The visible body of an indoor toy quadcopter guides air to four rotors, takes the bumps and carries a ring of lights, at 200,000 a year and as little mass as possible. With z = 0 at the floor, the rotors turn at 44.5 mm from the central axis on x and y, 44 mm across, with blades between z = 33.5 and 37; the body stands on a frame deck 40.6 mm square at z = 25.7, from which crossed arms 4 mm wide rise to z = 32, and a flange of 20.6 mm radius with a spigot of 18.5 mm radius presses down on it at z = 50.5. Round the outside go a light strip 5 mm wide and 0.2 mm thick with lamps 0.7 mm high, centred at z = 27.2, its three thin wires to the middle, and a cover film 10 mm high and 0.1 mm thick, all inside a box 165 mm square.

Bumps and low mass both point to foam, pressed in a split mould with walls of about 3 mm. At 165 mm across, the rim stands 16 mm outside the blades' reach.

Each rotor gets a 48 mm bore, 2 mm clear of the tips, under a flared oval inlet. The webs between the ducts are the only way from the hub to the rim, so each has a 3 mm rib beneath it. The underside is hollow to save mass.

The hub is notched 4.4 mm wide over the frame's arms, which keys the ducts to the rotors. It is moulded 0.3 mm long, so the flange squeezes it tight. The collar's bore of 18.6 mm radius leaves the flange a bearing ring 2 mm wide.

The strip lies in a groove 5.3 mm high and 1.3 mm deep. That sinks the lamps 0.4 mm under the film and leaves foam above and below for it to stick to. Two half rings in the mould form the groove. A notch beside one rib passes the wires.

The part in CadQuery (millimetres):

```python
"""Saucer."""

import math
import cadquery as cq

PP_WALL = 0.7
FOAM_WALL = 3.0
DRAFT = 0.6
FOAM_DRAFT = 1.5
FOAM_SQUEEZE = 0.3  # the flange presses the saucer on to the frame by this
ROTOR_R = 44.5
SAUCER_R = 82.5
RIM_BOTTOM = 22.5
BAND_TOP = 32.5
RIM_TOP = 36.5
RIM_CHAMFER = 1.0
CROWN = ((66.0, 43.3), (48.0, 46.5))  # radius and height of the top face
WELL_R, WELL_TOP, WELL_FLOOR = 32.5, 47.5, 40.5
COLLAR_R, COLLAR_TOP, COLLAR_EDGE, COLLAR_BORE_R = 23.0, 50.5, 0.5, 18.6
HUB_SIDE, HUB_CORNER, HUB_ARCH = 40.6, 9.0, (13.0, 5.5)  # the hub stands on its corners, under the ribs
DUCT_R, DUCT_BOTTOM, DUCT_SHOULDER = 24.0, 35.0, 38.5
DUCT_THROAT_R, DUCT_THROAT_Z = 18.0, 43.0
MOUTH_LOW = (35.5, 42.8, 21.6, 22.3)  # height, radius of the centre, radial and tangential half axes
MOUTH_HIGH = (49.0, 41.3, 24.2, 31.0)
WEB_RIB = ((23.0, 28.0), (34.0, 28.0), (63.0, 41.5))  # radius and height of the lower edge of the rib between two ducts
NOSE_FACET = ((68.0, 11.0), (79.0, 14.5))  # distance from the axis and half width
NOSE_DEPTH = 0.5
LEAD_NOTCH, LEAD_ASIDE, LEAD_Z = 3.2, 3.6, 29.5  # the strip's lead runs beside a rib
FILM = 0.1
LAMP_Z = 27.2
LAMP_HIGH = 0.7
LAMP_GAP = 0.4
STRIP_THICK = 0.2
GROOVE_WIDE = 5.3
GROOVE_FLANK = 0.1
BAND_R = SAUCER_R - FILM
SEAT_R = BAND_R - LAMP_GAP - LAMP_HIGH - STRIP_THICK
STRIP_JOINT = 142.5
LEAD_ANGLE = 135
DECK_Z = 25.0
DECK_TOP = DECK_Z + PP_WALL
ARM_WIDE = 4.0
ARM_TOP = 32.0


def level(z):
    return cq.Workplane("XY", origin=(0, 0, z))


def lean(high, angle=DRAFT):
    """How far a drafted wall leans over that height."""
    return high * math.tan(math.radians(angle))


def turned(part, angle):
    return part.rotate((0, 0, 0), (0, 0, 1), angle)


def upright(points):
    """Points of radius and height, set in the XZ plane."""
    return [cq.Vector(r, 0, z) for r, z in points]


def rounded_square(side, corner):
    return cq.Sketch().rect(side, side).vertices().fillet(corner)


def crown(drop=0.0):
    """Points of the saucer's top face from the rim to the well, lowered by drop."""
    return [(r, z - drop) for r, z in ((SAUCER_R - RIM_CHAMFER, RIM_TOP + RIM_CHAMFER), *CROWN, (WELL_R, WELL_TOP))]


def under_crown(drop):
    """All that lies under the top face and the well's floor, lowered by drop."""
    points = crown(drop)
    return (
        cq.Workplane("XZ")
        .spline(points)
        .polyline([(WELL_R, WELL_FLOOR - drop), (0, WELL_FLOOR - drop), (0, 0), (points[0][0], 0)], includeCurrent=True)
        .close()
        .revolve(360, (0, 0), (0, 1))
    )


def flare(radial_wall=0.0, tangential_wall=0.0):
    """The flare of a duct's inlet, grown by the walls given."""
    sections = [
        cq.Workplane("XY", origin=(centre, 0, z))
        .ellipse(tangential + tangential_wall, radial + radial_wall, rotation_angle=90)
        .val()
        for z, centre, radial, tangential in (MOUTH_LOW, MOUTH_HIGH)
    ]
    return cq.Workplane(obj=cq.Solid.makeLoft(sections))


def duct_mouth():
    """The flared inlet of one duct; the collar stands in it."""
    high = COLLAR_TOP - COLLAR_EDGE - DUCT_BOTTOM
    collar = cq.Solid.makeCone(COLLAR_R + lean(high, FOAM_DRAFT), COLLAR_R, high, cq.Vector(0, 0, DUCT_BOTTOM))
    return flare().cut(cq.Workplane(obj=collar))


def duct_bore():
    """The bore in which a propeller runs; it closes in toward the inlet, 4 mm above the blades' tips."""
    return (
        cq.Workplane("XZ")
        .polyline([
            (0, DUCT_BOTTOM - 1),
            (DUCT_R + lean(DUCT_SHOULDER - DUCT_BOTTOM + 1, FOAM_DRAFT), DUCT_BOTTOM - 1),
            (DUCT_R, DUCT_SHOULDER),
            (DUCT_THROAT_R, DUCT_THROAT_Z),
            (0, DUCT_THROAT_Z),
        ])
        .close()
        .revolve(360, (0, 0), (0, 1))
    )


def duct_wall():
    return (
        level(DUCT_BOTTOM)
        .moveTo(ROTOR_R, 0)
        .circle(DUCT_R + FOAM_WALL)
        .extrude(WELL_TOP - DUCT_BOTTOM, taper=-FOAM_DRAFT)
        .union(flare(FOAM_WALL, 1.15 * FOAM_WALL))
        .intersect(under_crown(FOAM_WALL / 2))
    )


def web_rib():
    """The rib on +X under the web between two ducts; the four of them carry the rim."""
    (inner, foot), (outer, _) = WEB_RIB[0], WEB_RIB[-1]
    half = FOAM_WALL / 2
    half_top = half + lean(WELL_TOP - foot)
    side = (
        cq.Workplane("XZ")
        .polyline([*WEB_RIB, (outer, WELL_TOP), (inner, WELL_TOP)])
        .close()
        .extrude(FOAM_WALL, both=True)
    )
    return (
        cq.Workplane("YZ", origin=(inner, 0, 0))
        .polyline([(-half, foot), (half, foot), (half_top, WELL_TOP), (-half_top, WELL_TOP)])
        .close()
        .extrude(outer - inner)
        .intersect(side)
        .intersect(under_crown(FOAM_WALL / 2))
    )


def nose_facet(deep):
    """The trapezoid that marks the front, down to that depth under the top face."""
    return (
        level(BAND_TOP)
        .polyline([*[(-half, -y) for y, half in NOSE_FACET], *[(half, -y) for y, half in NOSE_FACET[::-1]]])
        .close()
        .extrude(WELL_TOP - BAND_TOP)
        .cut(under_crown(deep))
    )


def make_saucer():
    top = crown()
    under = [(r, z - FOAM_WALL * slant) for (r, z), slant in zip(top, (1.1, 1.04, 1.01, 1))]  # an even wall, square to the crown
    rim_inside = SEAT_R - FOAM_WALL - 0.1
    collar_foot = COLLAR_R + lean(COLLAR_TOP - COLLAR_EDGE - WELL_FLOOR, FOAM_DRAFT)
    floor_under, hub_foot = WELL_FLOOR - FOAM_WALL, DECK_TOP - FOAM_SQUEEZE
    hub_bore = HUB_SIDE / 2 - FOAM_WALL - 0.2
    groove_low, groove_high, flank = LAMP_Z - GROOVE_WIDE / 2, LAMP_Z + GROOVE_WIDE / 2, GROOVE_FLANK

    # Shell: rim with the strip's groove, crown, well and collar
    well_outside = WELL_R + FOAM_WALL
    span = cq.Solid.makeBox(rim_inside - well_outside, 2, COLLAR_TOP, cq.Vector(well_outside, -1, 0))
    skin = cq.Edge.makeSpline(upright(under)).intersect(span).Edges()[0]
    well_side = upright([
        top[-1], (WELL_R - 0.2, WELL_FLOOR), (collar_foot, WELL_FLOOR), (COLLAR_R, COLLAR_TOP - COLLAR_EDGE),
        (COLLAR_R - COLLAR_EDGE, COLLAR_TOP), (COLLAR_BORE_R, COLLAR_TOP), (COLLAR_BORE_R - 0.15, WELL_FLOOR - 1),
        (hub_bore, floor_under), (WELL_R + FOAM_WALL - 0.2, floor_under),
    ])
    rim_side = upright([
        (rim_inside + 0.13, RIM_BOTTOM + RIM_CHAMFER), (rim_inside + RIM_CHAMFER, RIM_BOTTOM), (BAND_R, RIM_BOTTOM),
        (BAND_R, groove_low - flank), (SEAT_R, groove_low), (SEAT_R, groove_high), (BAND_R, groove_high + flank),
        (BAND_R, BAND_TOP), (SAUCER_R, BAND_TOP), (SAUCER_R - 0.1, RIM_TOP), top[0],
    ])
    profile = cq.Wire.assembleEdges([
        cq.Edge.makeSpline(upright(top)),
        *cq.Wire.makePolygon([*well_side, skin.endPoint()]).Edges(),
        skin,
        *cq.Wire.makePolygon([skin.startPoint(), *rim_side]).Edges(),
    ])
    saucer = cq.Workplane("XZ").add(profile).toPending().revolve(360, (0, 0), (0, 1))

    # Hub that stands on the frame
    saucer = saucer.union(
        level(hub_foot).placeSketch(rounded_square(HUB_SIDE, HUB_CORNER)).extrude(floor_under - hub_foot, taper=-DRAFT)
    )

    # Ducts; those at the sides and the rear are like the front one
    wall, rib = duct_wall(), web_rib()
    for angle in (0, 90, 180, 270):
        saucer = saucer.union(turned(wall, angle))
    for angle in (45, 135, 225, 315):
        saucer = saucer.union(turned(rib, angle))
    saucer = saucer.union(nose_facet(1.1 * FOAM_WALL + NOSE_DEPTH))  # the wall keeps its thickness under the facet
    saucer = saucer.cut(
        level(hub_foot)
        .placeSketch(rounded_square(HUB_SIDE - 2 * FOAM_WALL, HUB_CORNER - FOAM_WALL))
        .extrude(floor_under - hub_foot, taper=DRAFT)
    )
    saucer = saucer.cut(
        cq.Workplane("XZ")
        .polyline([
            (0, floor_under), (hub_bore, floor_under), (COLLAR_BORE_R - 0.15, WELL_FLOOR - 1),
            (COLLAR_BORE_R, COLLAR_TOP), (0, COLLAR_TOP),
        ])
        .close()
        .revolve(360, (0, 0), (0, 1))
    )
    bore, mouth = duct_bore().translate((ROTOR_R, 0, 0)), duct_mouth()
    for angle in (0, 90, 180, 270):
        saucer = saucer.cut(turned(bore, angle))
    for angle in (0, 90, 180, 270):
        saucer = saucer.cut(turned(mouth, angle))
    saucer = saucer.cut(nose_facet(NOSE_DEPTH))

    # Notches that key the hub to the arms, and the way of the strip's lead
    for wide, high in (HUB_ARCH, (ARM_WIDE + 0.4, ARM_TOP + 0.2 - hub_foot)):
        saucer = saucer.cut(
            level(hub_foot)
            .polarArray(HUB_SIDE / 2, 0, 360, 4)
            .rect(4 * FOAM_WALL, wide)
            .extrude(high, taper=DRAFT)
        )
    lead_way = (
        level(RIM_BOTTOM)
        .moveTo(HUB_SIDE / 2 + FOAM_WALL, LEAD_ASIDE)
        .rect(4 * FOAM_WALL, LEAD_NOTCH)
        .extrude(LEAD_Z + LEAD_NOTCH / 2 - RIM_BOTTOM, taper=FOAM_DRAFT)
    )
    saucer = saucer.cut(turned(lead_way, LEAD_ANGLE))
    rim_notch = (
        level(RIM_BOTTOM)
        .moveTo(SEAT_R, 0)
        .rect(4 * FOAM_WALL, LEAD_NOTCH)
        .extrude(groove_high - flank - RIM_BOTTOM, taper=FOAM_DRAFT)
    )
    return saucer.cut(turned(rim_notch, STRIP_JOINT))


result = make_saucer()
```
